Design the fixed base of a small outrunner motor for a quadcopter. It joins the stator and two bearings to the arm. Heights are from the mounting face, on the motor's axis.

- Four M3 screws come from below at 45° to the leads: two on a 19 mm circle, two on a 16 mm circle, each pair opposite. Their tips reach 3 mm.
- Two ball bearings, 3 x 8 x 4: the lower one flush with the mounting face, the upper one's top at 11.5 mm. Their outer rings must not creep when warm.
- Stator: 10 mm bore, 5 mm high, its underside at 6 mm. Its windings hang down to 4.5 mm.
- The rotor's ring, 27.6 mm across, turns with its lower edge at 4.1 mm.
- Three leads in a flat sleeve, 6.4 x 2.4 mm, leave sideways along the mounting face.
- Loads: 11 N pulling the rotor up, a 50 N knock downward, 0.11 N m of torque.
- 1,600 a year, for open-air use.

Both bearings and the stator must share one axis, so the base is turned from 7075-T6 bar; its openings are then milled. Bare 7075 pits in the wet, so the base is anodised last, with both bearing seats plugged to keep their size.

The bearing seats are 7.986 mm, +0.006/0, for 8 mm rings, which may be up to 0.008 mm under size: a light press of 0 to 0.014 mm. Warmed by 50 °C, the aluminium seat outgrows the steel ring by about 0.005 mm, so the press alone would let the loosest rings creep. A thin film of bearing retaining compound in each seat holds them; it must be kept off the bearings' shields. A 6.8 mm step between them, 3.5 mm long, keeps the bearings apart. When thrust pulls the rotor up, the lower bearing pushes against this step and not against its press fit.

The stator slides over a 9.96 mm tube, with 0.04 mm left for glue, and rests on an 11.2 mm shoulder at 6 mm. That leaves about 1 mm of wall round the upper bearing.

The foot is 3.6 mm high, 0.5 mm under the turning ring, so the screws get 3 mm of thread and stay inside it. Four round bays, 10 mm across and 2.6 mm high, leave four legs. The leads pass through one bay under a thin guard ring, and air enters through windows above the bays.

The part in build123d (millimetres):

```python
"""Motor base."""

import math
from build123d import *

MOTOR_D = 27.6
MOTOR_HOLES = (19, 16)  # standard M3 cross pattern
BASE_D, BASE_LEG_H, BASE_H = 26, 2.6, 3.6
BASE_BAY_AT, BASE_BAY_D, GUARD_RING_ID = 11.3, 10, 24.8
BEARING_OD = 8
BEARING_W = 4
BEARING_PRESS = 0.014  # an N5 seat: a light press on the outer rings; retaining compound keeps the loosest from creeping round when the base is warm
TUBE_H, STEP_D = 11.5, 6.8
STATOR_BORE = 10
STATOR_Z = 6
STATOR_SHOULDER_D = 11.2
GLUE_GAP = 0.04
WINDOW_R = 1.3
UP = (Align.CENTER, Align.CENTER, Align.MIN)


def polar(radius, angle):
    return radius * math.cos(math.radians(angle)), radius * math.sin(math.radians(angle))


def turned(section):
    """A solid of revolution about z, from its section (r, z)."""
    with BuildPart() as part:
        with BuildSketch(Plane.XZ):
            Polygon(*section, align=None)
        revolve(axis=Axis.Z)
    return part.part


MOTOR_SCREWS = [polar(MOTOR_HOLES[k % 2] / 2, 45 + 90 * k) for k in range(4)]
BASE_SECTION = [(BASE_D / 2, 0), (BASE_D / 2, BASE_LEG_H), (MOTOR_D / 2, BASE_LEG_H), (MOTOR_D / 2, BASE_H), (STATOR_SHOULDER_D / 2, BASE_H), (STATOR_SHOULDER_D / 2, STATOR_Z),
                ((STATOR_BORE - GLUE_GAP) / 2, STATOR_Z), ((STATOR_BORE - GLUE_GAP) / 2, TUBE_H - 0.3), (STATOR_BORE / 2 - 0.3, TUBE_H)]
BEARING_SEAT_D, SEAT_LEAD = BEARING_OD - BEARING_PRESS, 0.2


def base_window():
    """The opening between two legs, inside the guard ring."""
    with BuildSketch() as window:
        with Locations((BASE_BAY_AT, 0)):
            Circle(BASE_BAY_D / 2)
        Circle(GUARD_RING_ID / 2, mode=Mode.INTERSECT)
        fillet(window.vertices().filter_by(lambda v: abs(v.Y) > 1), WINDOW_R)
    return window.sketch


seat, step = BEARING_SEAT_D / 2, STEP_D / 2
bore = [(seat + SEAT_LEAD, TUBE_H), (seat, TUBE_H - SEAT_LEAD), (seat, TUBE_H - BEARING_W), (step, TUBE_H - BEARING_W), (step, BEARING_W), (seat, BEARING_W), (seat, SEAT_LEAD), (seat + SEAT_LEAD, 0)]
with BuildPart() as base:
    add(turned(BASE_SECTION + bore))
    with PolarLocations(BASE_BAY_AT, 4):
        Cylinder(BASE_BAY_D / 2, BASE_LEG_H, align=UP, mode=Mode.SUBTRACT)
    with BuildSketch():
        with PolarLocations(0, 4):
            add(base_window())
    extrude(amount=BASE_H, mode=Mode.SUBTRACT)
    with Locations(*MOTOR_SCREWS):
        Cylinder(1.5, BASE_H, align=UP, mode=Mode.SUBTRACT)  # M3

result = base.part
```
